- Closes a sprocket's guard and carries the outer bearing of its shaft.
- Datum: shaft axis and the guard's joint face.
- Guard rim: a half-round arch, radius 92 inside and 100 outside, with straight sides down to a base plate 35 below the axis. M4 threads at radius 96, at 0, 45, 90, 135 and 180°.
- Bearing 6004, 42 outside and 12 wide, from 2 to 14 outside the joint face. The shaft is located elsewhere, so the bearing must not be clamped endways.
- Bearing load: up to 1,330 N at the drive's peak.
- A terminal box stands 20 from the joint face.
- Chips and dust outside; fingers must stay out. 25 a year.

The cover is a 6.35 plate in the guard's own outline with a boss in the middle, milled from 6061. Bearing seat and outline are cut from the inside in one set-up, then the piece is turned over for the boss.

The boss is 56 in diameter, which leaves 7 mm round the bearing, and stands 17 from the joint face, 3 short of the box. Its end is closed, so no shaft turns in the open. The seat's floor lies 1 beyond the bearing, because the gearbox end already locates the shaft. For the same reason the seat is a sliding fit, 42 H7 (42.000 to 42.025). A seat only 0.01 under the bearing's size would grip the outer ring: it would take some 500 N to slide, which the balls would have to carry when the cover is pushed on, and the bearing would then not be free endways. The load does not turn round this ring, so it needs no press fit.

There are no dowels. The shaft centres the cover before the five M4 screws are tightened, and their friction, some 3,000 N at 4 kN of preload each, then holds the 1,330 N. The lower edge stops 0.5 above the base plate so that only the joint face seats.

The model, in FreeCAD:

```python
"""Guard cover: the origin lies on the shaft's axis, 6 inside the joint face; y points up and z outward."""

import math
import FreeCAD as App
import Part
from FreeCAD import Vector

CLEARANCE = {3: 3.4, 4: 4.5, 5: 5.5, 6: 6.6, 8: 9, 10: 11}
LEAD_IN = 0.5  # at seats and shaft ends


def polar(r, angle):
    return r * math.cos(math.radians(angle)), r * math.sin(math.radians(angle))


DRIVE_Z = 35
GUARD_R = 100
GUARD_IN = 92
GUARD_TO = 6
GUARD_LID = 6.35
GUARD_NOSE = 23
GUARD_LID_SCREWS = [Vector(*polar((GUARD_R + GUARD_IN) / 2, a), GUARD_TO) for a in (0, 45, 90, 135, 180)]
OUTBOARD_D = 42
OUTBOARD_FLOOR = 21


def rod(d, z0, z1):
    return Part.makeCylinder(d / 2, abs(z1 - z0), Vector(0, 0, min(z0, z1)))


def spun(outline):
    """An outline of (radius, z) revolved about z."""
    points = [Vector(r, 0, z) for r, z in outline]
    face = Part.Face(Part.makePolygon(points + points[:1]))
    return face.revolve(Vector(0, 0, 0), Vector(0, 0, 1), 360)


def clear(places, d, grip):
    """Clearance holes over a joint face."""
    return [Part.makeCylinder(CLEARANCE[d] / 2, grip, p) for p in places]


def seat(d, mouth, floor):
    """A bore with a lead-in at its mouth."""
    inward = math.copysign(LEAD_IN, floor - mouth)
    return spun([(0, mouth), (d / 2 + LEAD_IN, mouth), (d / 2, mouth + inward), (d / 2, floor), (0, floor)])


def arch(r, under, z0, z1):
    left, right = Vector(-r, 0, z0), Vector(r, 0, z0)
    low_left, low_right = Vector(-r, under, z0), Vector(r, under, z0)
    outline = Part.Wire([
        Part.LineSegment(left, low_left).toShape(),
        Part.LineSegment(low_left, low_right).toShape(),
        Part.LineSegment(low_right, right).toShape(),
        Part.Arc(right, Vector(0, r, z0), left).toShape(),
    ])
    return Part.Face(outline).extrude(Vector(0, 0, z1 - z0))


cover = arch(GUARD_R, 0.5 - DRIVE_Z, GUARD_TO, GUARD_TO + GUARD_LID)
cover = cover.fuse(rod(OUTBOARD_D + 14, GUARD_TO, GUARD_NOSE)).removeSplitter()
cover = cover.cut(seat(OUTBOARD_D, GUARD_TO, OUTBOARD_FLOOR))  # H7, drawn at its nominal size: the bearing must slide endways
for screw_hole in clear(GUARD_LID_SCREWS, 4, GUARD_LID):
    cover = cover.cut(screw_hole)

result = cover
Part.show(result)
```
